A crystal ornament turns at 2 rpm over a mirror in a mantel clock. This part joins its stem, arms and crystals. Datum: the stem's axis; the mirror is at z -3.
- Stem: 4 mm thick and knurled up to z 16, where a shoulder faces down; 6 mm thick above.
- Four arms at 90°, 3 mm thick. Their feet stand at z 12.5, from radius 6 to 9.5 mm. Each has a tenon below, 2.5 mm radially, 3 mm wide and 2.5 mm long, centred at radius 7.75 mm.
- Each arm carries a pear crystal and weighs up to 15 g in all. The pears' lowest points are at z 10.5, radius 24 to 30 mm.
- One flat-backed crystal ball stands under each pear: 8 mm high, 10 mm across in its lowest 2.4 mm.
- Keep 2 mm off the mirror and within radius 38 mm.
- Gold, seen from all sides.
- 6,000 a year.

The balls set the heights. They are 8 mm high and must pass under pears that hang down to z 10.5, so they stand at z 2 and end 0.5 mm below them. Each sits in a cup at radius 26.5 mm, with a recess 10.4 mm wide and 2.4 mm deep. The cups' undersides are 3 mm above the mirror.

The arms need a seat higher up, at z 12.5. That is a flange 23 mm across and 2.5 mm thick, with four slots of 2.6 x 3.1 mm for the tenons. Round spokes, 2.4 mm thick, slope from the flange down to the cups.

I mould all this in one piece of ABS and metallise it. Nine pieces of brass would need eight joints. The mould parts along the middle of the sloping spokes and at the cups' widest line, so it needs no slides.

The bore is 3.94 mm for 6 mm of length and grips the knurl, up to the stem's shoulder. Above it a tapering sleeve hides the stem's step up to z 26.

The part in CadQuery (millimetres):

```python
"""Hub."""

from math import hypot, radians, tan
import cadquery as cq

CUP_AT, CUP_D, CUP_H, CUP_FLOOR = 26.5, 13.5, 4.4, 2
FLANGE_R, FLANGE_Z, FLANGE_T, HUB_H, HUB_SEAT = 11.5, 10, 2.5, 26, 16
ARM_T, ARM_IN, ARM_OUT = 3, 6, 9.5
STEM_D = 6


def turned(*points):
    """A profile of (radius, z) points, revolved."""
    return cq.Workplane("XZ").polyline(points).close().revolve(360, (0, 0, 0), (0, 1, 0))


SPOKE = [(FLANGE_R, FLANGE_Z + FLANGE_T / 2), (CUP_AT - CUP_D / 2, CUP_H / 2)]  # radius and height of its ends

(r0, z0), (r1, z1) = SPOKE
length = hypot(r1 - r0, z0 - z1)
cup = turned((0, 0), (CUP_D / 2 - 0.5, 0), (CUP_D / 2, CUP_H / 2), (CUP_D / 2 - 0.3, CUP_H), (0, CUP_H))

grip_r = 3.94 / 2  # grips the stem's knurl
stem_r = (STEM_D + 0.4) / 2
seat_r = stem_r - (HUB_H - HUB_SEAT) * tan(radians(0.5))

flange = (
    cq.Workplane("XY", origin=(0, 0, FLANGE_Z))
    .circle(FLANGE_R)
    .circle(grip_r)
    .extrude(FLANGE_T)
)
mortises = (
    cq.Workplane("XY")
    .polarArray((ARM_IN + ARM_OUT) / 2, 0, 360, 4)
    .rect(ARM_OUT - ARM_IN - 0.9, ARM_T + 0.1)
    .extrude(HUB_H)
)
hub = turned(
    (grip_r, FLANGE_Z), (5.8, FLANGE_Z), (5.6, 17), (5.2, 17.5), (5.1, 22), (4.7, 22.5), (4.6, HUB_H),
    (stem_r, HUB_H), (seat_r, HUB_SEAT), (grip_r, HUB_SEAT),
)

spoke = (
    cq.Workplane(cq.Plane(origin=(r0, 0, z0), xDir=(0, 1, 0), normal=(r1 - r0, 0, z1 - z0)))
    .workplane(offset=-0.3)
    .circle(2.4 / 2)
    .extrude(length + 0.7)
)
cup_bore = cq.Workplane("XY", origin=(CUP_AT, 0, CUP_FLOOR)).circle(10.4 / 2).extrude(CUP_H - CUP_FLOOR)
arm = spoke.union(cup.translate((CUP_AT, 0, 0))).cut(cup_bore)

result = flange.cut(mortises).union(hub)
for angle in (0, 90, 180, 270):
    result = result.union(arm.rotate((0, 0, 0), (0, 0, 1), angle))
```
